The underside of a rotary actuator is bolted flat to a gantry. A cover must close the opening below its pinion and keep dust out of the foot bearing.
- Yearly need: 400.
- Datum: the actuator's underside, on the pinion's axis, Z into the housing.
- The housing has a round recess, 47 mm across and 3 mm deep, with four M3 threads in its floor at X ±17.5, Y ±5.5 mm.
- Beyond the recess lies the bearing's seat, 28 mm across. The bearing begins at Z 4. Its inner ring turns and is 19.2 mm across; the outer ring stands still.
- Nothing may stand proud of the underside.
- No air pressure and no working load.

With no load to carry, the cover is a plain disc turned from 6061-T6 bar. It is 46 mm across and 2.8 mm thick, so it lies 0.2 mm below the gantry face.

A spigot of 27.9 mm enters the bearing's seat and centres the disc. It is 0.8 mm long and ends 0.2 mm short of the bearing, so the cover seats on the housing and not on the outer ring. A 22 mm recess in the spigot clears the turning inner ring.

The four M3 holes are countersunk, which keeps the heads flush with the cover. The countersinks are about 1.7 mm deep and leave 1.1 mm of metal beneath.

CAD program (build123d, mm):

```python
"""Bottom cover. Its outer face is z = 0; the spigot enters the foot bearing's seat, and its recess clears what turns."""

from build123d import *

CLEARANCE = {2.5: 2.9, 3: 3.4, 5: 5.5, 6: 6.6, 10: 11}
SUNK_HEAD = {3: (6.72, 2), 5: (11.2, 3)}  # ISO 10642: diameter, key
FOOT_BEARING_OD = 28
COVER_D = 46
COVER_T = 2.8
COVER_SPIGOT_T = 0.8
COVER_RECESS_D = 22
COVER_SCREWS = [(x, y) for x in (-17.5, 17.5) for y in (-5.5, 5.5)]
HANGING = (Align.CENTER, Align.CENTER, Align.MAX)
OUTWARD = {"+X": (1, 0, 0), "-X": (-1, 0, 0), "+Y": (0, 1, 0), "-Y": (0, -1, 0), "+Z": (0, 0, 1), "-Z": (0, 0, -1)}


def spots(side, level, points):
    """Places on the face that looks toward side, at that level; points are in the other two axes, in the order x, y, z."""
    k = "XYZ".index(side[1])
    return [Plane(origin=(*p[:k], level, *p[k:]), z_dir=OUTWARD[side]).location for p in points]


def bore(places, d, depth, lead=0):
    """Flat-bottomed holes, with a chamfer at the mouth."""
    with Locations(*places):
        Cylinder(d / 2, depth, align=HANGING, mode=Mode.SUBTRACT)
        if lead:
            Cone(d / 2, d / 2 + lead, lead, align=HANGING, mode=Mode.SUBTRACT)


def half_section(points):
    """The section of a turned piece, from (diameter, z) corners."""
    with BuildSketch(Plane.XZ) as section:
        with BuildLine():
            Polyline([(d / 2, z) for d, z in points], close=True)
        make_face()
    return section.sketch


spigot, top = FOOT_BEARING_OD - 0.1, COVER_T + COVER_SPIGOT_T
with BuildPart() as cover:
    revolve(half_section([(0, 0), (COVER_D, 0), (COVER_D, COVER_T), (spigot, COVER_T), (spigot, top - 0.3), (spigot - 0.6, top), (0, top)]), Axis.Z)
    bore(spots("+Z", top, [(0, 0)]), COVER_RECESS_D, COVER_SPIGOT_T)
    with Locations(*spots("-Z", 0, COVER_SCREWS)):
        CounterSinkHole(CLEARANCE[3] / 2, SUNK_HEAD[3][0] / 2, COVER_T, 90)

result = cover.part
```
